Two of these hold the exhaust silencer of an outdoor generator set, one at each end, so 300 are needed a year. Measured from the centre of the silencer's end plate, a flat steel disc 350 mm across, the supporting post offers an upright face 35 mm toward the engine, which spans 20 to 70 mm outward and has holes for M10 bolts 48 mm outward, 85 mm above and below the centre. Silencer and pipe weigh 60 kg, or 60 × 9.81 / 2 = 294 N a foot, and the overhanging pipe adds 10 × 9.81 × 0.7 / 2 = 34 N m of tilt a foot about the silencer's axis; the shell runs near 100 °C, and while one end is bolted fast, the other must be free to shift 5 mm each way for heat growth and welding errors.

The post's face and the end plate stand square to each other, so a flat plate welded on edge to the disc does the job without a fold. I laser-cut it from 5 mm S235, which welds well, and give it heat-proof paint.

The root is 300 mm tall. The disc offers a chord of 343 mm there, so the whole edge can be welded. Toward the post the plate narrows to 210 mm, enough for bolts 170 mm apart.

The tilt puts 34,000 / 170 = 200 N on each bolt, 48 mm from the root. With half the root carrying each bolt, that is 200 × 48 / (150 × 5² / 6) = 15 MPa.

The holes are slots, 11 mm wide and 23 mm long, which allow 6 mm each way. Heat takes only about 1,060 × 0.000012 × 80 = 1 mm of that; the rest is for welding errors. Both ends get the same slotted foot, and the fixed end is simply clamped.

CAD program (FreeCAD, mm):

```python
"""Silencer foot. Stands on an end plate and lies on the front flange of a post; x runs outward, along its slots.

y is upright, from the height of the end plate's centre. z = 0 is the post's face, 35 mm from that centre; z runs away from the engine.
"""

import FreeCAD as App
import Part
from FreeCAD import Vector

WALL = 50  # width of the post's face
COOLER_HALF = 550
COOLER_BOLT_X = 578
SILENCER_HALF = 530
SILENCER_FOOT_T, SILENCER_FOOT_H, SILENCER_BOLTS_Z, SILENCER_SLIDE = 5, 300, (-85, 85), 6  # its slots let it slide so far each way


def slot(x, y, slide, width, height):
    """A slot along x, centred on x, y, standing on the XY plane."""
    r = width / 2
    a, b = Vector(x - slide, y - r, 0), Vector(x + slide, y - r, 0)
    c, d = Vector(x + slide, y + r, 0), Vector(x - slide, y + r, 0)
    wire = Part.Wire([
        Part.LineSegment(a, b).toShape(),
        Part.Arc(b, Vector(x + slide + r, y, 0), c).toShape(),
        Part.LineSegment(c, d).toShape(),
        Part.Arc(d, Vector(x - slide - r, y, 0), a).toShape(),
    ])
    return Part.Face(wire).extrude(Vector(0, 0, height))


reach, half = COOLER_HALF + WALL - SILENCER_HALF, SILENCER_FOOT_H / 2
corners = [(0, -half), (reach, 45 - half), (reach, half - 45), (0, half)]
outline = Part.makePolygon([Vector(x, y, 0) for x, y in corners + corners[:1]])
part = Part.Face(outline).extrude(Vector(0, 0, SILENCER_FOOT_T))

# round the two outer corners
outer = [e for e in part.Edges
         if abs(e.CenterOfMass.x - reach) < 0.01 and abs(e.CenterOfMass.z - SILENCER_FOOT_T / 2) < 0.01]
part = part.makeFillet(10, outer)

for z in SILENCER_BOLTS_Z:
    part = part.cut(slot(COOLER_BOLT_X - SILENCER_HALF, z, SILENCER_SLIDE, 11, SILENCER_FOOT_T))

result = part
Part.show(result)
```
